Slurry and rinse water reach a polishing pad from a manifold held out over it. This part carries the manifold from a socket at the rear of the chamber. Coordinates in mm start at the centre of the pad's face: x right, y rear, z up.

- Manifold bore: 15.9 across, mouth at (16, -185, 197), running 26 deep to the left.
- Socket bore: 15.9 across, mouth at (30, 266, 197), running 30 deep to the rear.
- In each bore an M8 set screw with a flat point, from above, clamps the part against turning and sliding.
- To change the pad, the operator draws the part forward out of the socket with the manifold on it.
- The polishing head, 246 across, rises past this height with its axis as far right as (-115, 0). Stay 40 clear of it, as tubes are tied along the part.
- Load: manifold, fittings and tubes, 10 N at (-77, -185). A hand leaning there with 100 N more must not leave it bent.
- Slurry of pH 2 to 11, 20 to 50 °C, and washing down.
- Quantity: 30 a year.

Both bores lie at the same height, so one round bar bent in a single plane joins them. It needs no welds or joints where slurry could lodge. I take drawn 316 bar of 15.875 mm, which fits the bores as it comes and resists the slurry.

The worst load is 110 N at the manifold, 451 mm in front of the socket's mouth. The bar's section modulus is 393 mm³, so it sees 110 × 451 / 393 = 126 MPa, and its own weight and the twist from the manifold's offset add about 9. Annealed 316 yields at about 205 MPa. 

A bar running straight forward from the socket would pass the head's rim by only 14 mm. I therefore slant the long leg out to the right, which leaves 58 mm there. It then turns through 102° to enter the manifold from its right end. A second bend of 12° sets the rear end square to the socket, with 67 mm of straight bar, so that it slides out forward. Both bends have a 32 mm radius and share one former.

The part in build123d (millimetres):

```python
"""Slurry arm, drawn from the manifold's centre, which lies at (-77, -185, 197) from the pad's.

MANIFOLD_X to SOCKET_Y are measured from the machine's middle, at (-30, 50) from the pad's centre.
"""

import math
from build123d import *

MANIFOLD_L = 186
WAND_D = 15.875
WAND_R = 32
MANIFOLD_X = -47
MANIFOLD_Y = -235
WAND_ELBOW_X = 148
WAND_POST_X = 60
SOCKET_Y = 216
SOCKET_DEPTH = 30
WAND_END_X = WAND_POST_X - MANIFOLD_X
WAND_END_Y = SOCKET_Y + SOCKET_DEPTH - MANIFOLD_Y
WAND_PATH = [(MANIFOLD_L / 2 - 26, 0), (WAND_ELBOW_X - MANIFOLD_X, 0, WAND_R), (WAND_END_X, WAND_END_Y - 70, WAND_R), (WAND_END_X, WAND_END_Y)]


def rounded_path(corners, close=False):
    """Lines and arcs through corners (u, v), (u, v, radius) or (u, v, -chamfer)."""
    spots, edges, runs = [Vector(*c[:2]) for c in corners], [], []
    for k, (corner, spot) in enumerate(zip(corners, spots)):
        if len(corner) < 3 or not corner[2]:
            runs.append((spot, None, spot))
            continue
        a, b = (spots[k - 1] - spot).normalized(), (spots[(k + 1) % len(spots)] - spot).normalized()
        if corner[2] < 0:
            runs.append((spot - a * corner[2], None, spot - b * corner[2]))
            continue
        half = math.acos(a.dot(b)) / 2
        reach = corner[2] / math.tan(half)
        runs.append((spot + a * reach, spot + (a + b).normalized() * corner[2] * (1 / math.sin(half) - 1), spot + b * reach))
    for k, (start, middle, end) in enumerate(runs):
        if middle is not None:
            edges.append(Edge.make_three_point_arc(start, middle, end))
        elif start != end:
            edges.append(Edge.make_line(start, end))
        following = runs[(k + 1) % len(runs)][0]
        if (close or k < len(runs) - 1) and (following - end).length > 1e-6:
            edges.append(Edge.make_line(end, following))
    return Wire(edges)


path = rounded_path(WAND_PATH)
with BuildPart() as part:
    with BuildSketch(Plane(path @ 0, z_dir=path % 0)):
        Circle(WAND_D / 2)
    sweep(path=path)

result = part.part
```
